The hood of a robotic mower needs an edge round its right drive wheel that hides the gap and takes knocks of 140 N. From the ground point under the axle (x to the tail, y to the right, z up, in mm): the tyre is 250 across, centred at z 125, from y 212 to 254, its last 4 without lugs and at most 237 across. The hood can shift 13 in any direction, sinking 2.6 as its posts lean, and must not touch it. The hood's panels end along a curve through x, z = (−155, 120), (−104, 229), (22, 261), (131, 221) and (175, 140). Their screw bosses point down at x, y, z = (−136, 218, 216), (−100, 217, 244), (107, 210, 238) and (150, 208, 210). The bumper is screwed on from below at (−170, 226.5), z 120, and a tail wall with its outer face at y 208 sideways at (169, z 78). Half the mower may be 290 wide. Sun, stones, wet grass; 40,000 a year.

The arch has to take knocks, so it is moulded in PP, which gives and springs back, with a wall of 3 to 3.5 mm square to its face. With 3 mm set off in the side view only, the rear of the flank would miss that, since it slants steeply: it would be 1.8 mm thick at the panels' edge and only 0.8 to 1 mm at the rim, which leaves about a third and a tenth of the bending strength, too little for 140 N. So its two faces lie about 5 mm apart there in the side view. At the panels' edge the added thickness is on the inside, where the tyre is far off; at the rim it is on the outside, since the tyre needs the room inside.

It starts as a hidden flange at y 229 behind the hood's panels, comes out to a flank at 242 and ends in a rim at 262.5 at the front. The whole arch draws in toward the tail by 0.036 mm per mm. At the axle the rim still stands about 3 mm outside the tyre.

With the sinking counted, the opening leaves room for a shift of about 16 mm straight ahead before the tyre touches, 3 mm more than the hood can move. A shift of 13 mm ahead and inward also draws the narrower rim over the tyre, and leaves about 2 mm for the tolerances of arch, posts and tyre. With a rim 2 mm nearer to the axle in the side view, less than 1 mm would be left; the tolerances can use that up, and the rim might touch.

Six screws share the load, 23 N each on average. Four flat tabs reach inward under the panels' bosses, each on a web behind the flank, so the tab does not hinge at its root. A boss near the front foot takes the bumper's screw from below, and a long boss at the rear meets the tail wall. The mould opens sideways; a slide from below forms the tabs' holes and the feet.

CAD program (CadQuery, mm):

```python
"""Right arch."""

import math
import cadquery as cq

WALL = 3  # of the large mouldings
FINE_DRAFT = 0.6  # degrees, on bosses, ribs and bores
FAR = 400  # cutters reach so far to each side
PILOT_D = 3.3
CLEAR_D = 4.6
BOSS_D = 8.4
TIP_X = -223
TRIM_WALL = 2.5
BUMPER_END = -157
LEDGE = [(0, 165.5, 0), (152, 165.5, 10), (219, 122, 30), (300, 122, 0)]  # top of the band seen from the front, at its tip
LEDGE_RISE = 0.8  # degrees toward the tail: the bumper's draft
ARCH_OUTER = [(-155, 58), (-155, 120), (-140, 187), (-104, 229), (-45, 258), (22, 261), (85, 245), (131, 221), (164, 188), (175, 140), (176, 66)]
ARCH_INNER = [(-146, 58), (-146, 120), (-132, 185), (-98, 225), (-44, 251), (14, 256), (66, 241), (107, 209), (133, 168), (144, 116), (145, 66)]
ARCH_Y = (229, 242, 262.5)  # hidden flange, flank and outer rim, at the front foot
ARCH_TOE = 0.036  # the arch draws in toward the tail by this slope
ARCH_TABS = [(-136, 216), (-100, 244), (107, 238), (150, 210)]  # x, z of the screws into panel and cowl
ARCH_TAB_Y = 219
ARCH_FOOT = (-170, 226.5)  # screw through the bumper's ledge
MUDGUARD, MUDGUARD_T = (152, 207), 1.8  # x, y of the apron's walls behind the wheels
ARCH_TIE = (169, 78)  # x, z of the screw through that wall into the arch
TIE_GAP = MUDGUARD_T / 2 + 0.17  # from the wall's middle to that screw's head and boss


def slope(degrees):
    return math.tan(math.radians(degrees))


def oblong(x, y, length, width):
    return [(x + i * length / 2, y + k * width / 2) for i, k in ((-1, -1), (1, -1), (1, 1), (-1, 1))]


def peg(at, d, length, way, draft=FINE_DRAFT):
    """A boss, or the core of a hole: d across at its start, and growing by its draft along `way`."""
    return cq.Solid.makeCone(d / 2, d / 2 + length * slope(draft), length, cq.Vector(*at), cq.Vector(*way))


def pilot(at, d, length, way):
    """The cored hole of a thread-forming screw."""
    return peg(at, d, length, way, -FINE_DRAFT)


def arch_y(y, x):
    return y - (x - ARCH_OUTER[0][0]) * ARCH_TOE


def arch_wire(y, share, inset=0):
    """The arch's curve, `share` of the way from the flank's edge to the wheel opening."""
    corners = [cq.Vector(*a) + (cq.Vector(*b) - cq.Vector(*a)) * share for a, b in zip(ARCH_OUTER, ARCH_INNER)]
    curve = cq.Edge.makeSpline(corners, parameters=list(range(len(corners))))
    flat = [curve.positionAt(k / 16) + curve.tangentAt(k / 16).cross(cq.Vector(0, 0, inset)) for k in range(17)]
    spots = [cq.Vector(p.x, arch_y(y, p.x), p.y) for p in flat]
    feet = [cq.Vector(p.x, p.y, 20) for p in (spots[-1], spots[0])]
    top = cq.Edge.makeSpline(spots, parameters=list(range(17)))
    return cq.Wire.assembleEdges([top, *cq.Wire.makePolygon([spots[-1], *feet, spots[0]]).Edges()])


def arch_way(inset):
    """What the wheel arches take out of panel and cowl."""
    return cq.Solid.extrudeLinear(cq.Face.makeFromWires(arch_wire(-FAR, 0, inset)), cq.Vector(0, 2 * FAR, 0))


def ledge(depth=0):
    """All that lies under the nose band's level part beside the ramp and the fillet at its foot, or `depth` below them."""
    (ramp_y, ramp_z, _), (foot_y, level, radius), (end_y, _, _) = LEDGE[1:]
    turn = math.atan2(ramp_z - level, foot_y - ramp_y)
    centre_y, centre_z = foot_y + radius * math.tan(turn / 2), level + radius
    start, middle, end = [
        (centre_y - (radius + depth) * math.sin(a), centre_z - (radius + depth) * math.cos(a)) for a in (turn, turn / 2, 0)
    ]
    section = (
        cq.Workplane("YZ", origin=(TIP_X, 0, 0))
        .moveTo(*start)
        .threePointArc(middle, end)
        .lineTo(end_y, level - depth)
        .lineTo(end_y, -20)
        .lineTo(start[0], -20)
        .close()
    )
    way = cq.Vector(1, 0, slope(LEDGE_RISE))
    return cq.Solid.extrudeLinear(cq.Face.makeFromWires(section.val()), way * FAR)


def arch_body(depth, past=0):
    """The arch's outer shape, or what lies `depth` inside it, square to the face: where the flank slants, the two lie farther apart in the side view."""
    flange_y, flank_y, rim_y = ARCH_Y
    rim = arch_wire(rim_y + past, 0.76 + 0.03 * depth, depth - 2.2)  # the 2.2 keeps it off the tyre when the hood shifts
    return cq.Solid.makeLoft([arch_wire(flange_y - past, 0, depth), arch_wire(flank_y - 0.55 * depth, 0, depth + 0.3), rim], True)


def inward(corners, x, reach):
    """An outline in (x, z) that stands on the arch's hidden flange and reaches toward the middle."""
    root = arch_y(ARCH_Y[0], x) + WALL
    draft = FINE_DRAFT if reach > 2 * WALL else 0
    return cq.Workplane("XZ", origin=(0, root, 0)).polyline(corners).close().extrude(reach, taper=draft)


foot_x = ARCH_FOOT[0]
foot_z = LEDGE[-1][1] + (BUMPER_END - TIP_X) * slope(LEDGE_RISE) - TRIM_WALL

arch = cq.Workplane(obj=arch_body(0))
for x, z in ARCH_TABS:  # each tab stands on a web behind the flank
    toward = -math.copysign(1, x)
    web = [(x - 8 * toward, z), (x + 34 * toward, z), (x + 6 * toward, z - 38), (x - 8 * toward, z - 38)]
    arch = arch.union(inward(web, x, WALL - 0.5))
arch = arch.union(inward(oblong(foot_x + 7, foot_z + 8, 26, 16), foot_x, WALL - 0.5))
arch = (
    arch.cut(arch_body(WALL, past=1))
    .cut(cq.Workplane().box(4 * FAR, 2 * FAR, ARCH_OUTER[0][1], centered=(True, True, False)))
    .cut(cq.Workplane().box(2 * FAR, 2 * FAR, ARCH_OUTER[-1][1], centered=(False, True, False)))
)

for x, z in ARCH_TABS:
    tab = inward(oblong(x, z - WALL / 2, 12, WALL), x, ARCH_Y[0] + WALL - ARCH_TAB_Y + 6)
    arch = arch.union(tab.cut(arch_way(WALL - 0.5)))
arch = arch.union(
    inward(oblong(foot_x, foot_z + 7, BOSS_D, 14), foot_x, arch_y(ARCH_Y[0], foot_x) + WALL - ARCH_FOOT[1] + BOSS_D / 2)
)
for x, z in ARCH_TABS:
    arch = arch.cut(
        cq.Workplane(origin=(x, arch_y(ARCH_TAB_Y, x), z - WALL - 1)).circle(CLEAR_D / 2).extrude(WALL + 2)
    )

seat = cq.Workplane(origin=(*ARCH_FOOT, foot_z - 1)).circle(0.8 * BOSS_D).extrude(6).intersect(ledge(TRIM_WALL))
arch = arch.cut(seat).cut(pilot((*ARCH_FOOT, foot_z - 1), PILOT_D, 16, (0, 0, 1)))

tie_y = MUDGUARD[1] + TIE_GAP
tie = (ARCH_TIE[0], tie_y, ARCH_TIE[1])
outboard = (
    cq.Workplane(origin=(0, ARCH_Y[0] - 4, -FAR / 4))
    .box(2 * FAR, 2 * FAR, 2 * FAR, centered=(True, False, False))
    .cut(arch_body(WALL / 2))
)
boss = cq.Workplane(obj=peg(tie, BOSS_D, ARCH_Y[2] - tie_y, (0, 1, 0))).cut(outboard)
arch = arch.union(boss).cut(pilot(tie, PILOT_D, ARCH_Y[0] + 2.5 - tie_y, (0, 1, 0)))

result = arch
```
